A counterweight of 16.4 kg slides up and down inside a robot's column, and two upright guides share the job of keeping it off the walls.

- Each guide stands between two plates, in round seats of 22.25 mm diameter and 6 mm depth. The seats' floors are 1,474 mm apart, give or take about 1 mm with the parts between them.
- Plain polymer bushes in the weight run on the guide. Their bore is 22.2.
- The robot brakes at up to 0.75 m/s², with the weight at any height. The weight has 4.5 mm of room before it touches a cover.
- The guides carry none of its weight.
- No grease, as cardboard dust gets in.

Yearly quantity: 100.

Bending at mid height decides this part. Braking pushes the weight with 16.4 × 0.75 = 12 N. A tube of 22 × 1.5 has 5,100 mm⁴, so over this length one gives 48EI/L³ = 15.5 N/mm and the pair 31. The weight moves 0.4 mm, or about 0.8 mm if the push is sudden, and the bushes add a little play. That is well inside 4.5.

A solid bar would be stiffer, but weighs 4.4 kg against 1.1. Drawn stainless tube is smooth enough for dry polymer bushes and does not rust, so it only needs sawing and deburring.

I cut it to 1,473.2 mm. That leaves 0.8 mm of end room, so the tube does not hold the plates apart, and 5.2 mm of it still sits in the upper seat. If every length lies at its limit, a tube may need trimming.

The part in build123d (millimetres):

```python
"""Guide rod."""

import math
from functools import cache
from build123d import *

DECK_Z, DECK_T = 335, 8
DECK_TOP = DECK_Z + DECK_T
FOOT_T = 15
HEAD_Z = 1820
FOOT_TOP = DECK_TOP + FOOT_T
ROD_SEAT = 6
ROD_END_ROOM = 0.8
ROD_D = 22
ROD_WALL = 1.5
HERE = Location()


def rounded(corners):
    """A sketch through corners (u, v) or (u, v, radius)."""
    with BuildSketch() as sketch:
        with BuildLine():
            ends = []
            for before, corner, after in zip([corners[-1], *corners], corners, [*corners[1:], corners[0]]):
                at = Vector(corner[:2])
                if len(corner) == 2 or corner[2] <= 0:
                    ends.append((at, at))
                    continue
                back, on = (Vector(before[:2]) - at).normalized(), (Vector(after[:2]) - at).normalized()
                half = math.radians(back.get_angle(on)) / 2
                start, end = (at + way * (corner[2] / math.tan(half)) for way in (back, on))
                ThreePointArc(start, at + (back + on).normalized() * (corner[2] / math.sin(half) - corner[2]), end)
                ends.append((start, end))
            for (_, start), (end, _) in zip(ends, [*ends[1:], ends[0]]):
                if (end - start).length > 1e-6:
                    Line(start, end)
        make_face()
    return sketch.sketch


def oblong(u0, u1, v0, v1, radius=0):
    return [(u0, v0, radius), (u1, v0, radius), (u1, v1, radius), (u0, v1, radius)]


def turned(profile, at=HERE, mode=Mode.ADD):
    """Revolves corners (radius, z) about the z of a place."""
    revolve(at * (Plane.XZ * rounded(profile)), Plane(at).location.z_axis, mode=mode)


@cache
def make_ring(inside, outside, width):
    """A bearing's ring, a washer, a bush or a length of tube."""
    with BuildPart() as ring:
        turned(oblong(inside / 2, outside / 2, 0, width))
    return ring.part


result = make_ring(ROD_D - 2 * ROD_WALL, ROD_D, HEAD_Z - FOOT_TOP + 2 * ROD_SEAT - ROD_END_ROOM)
```
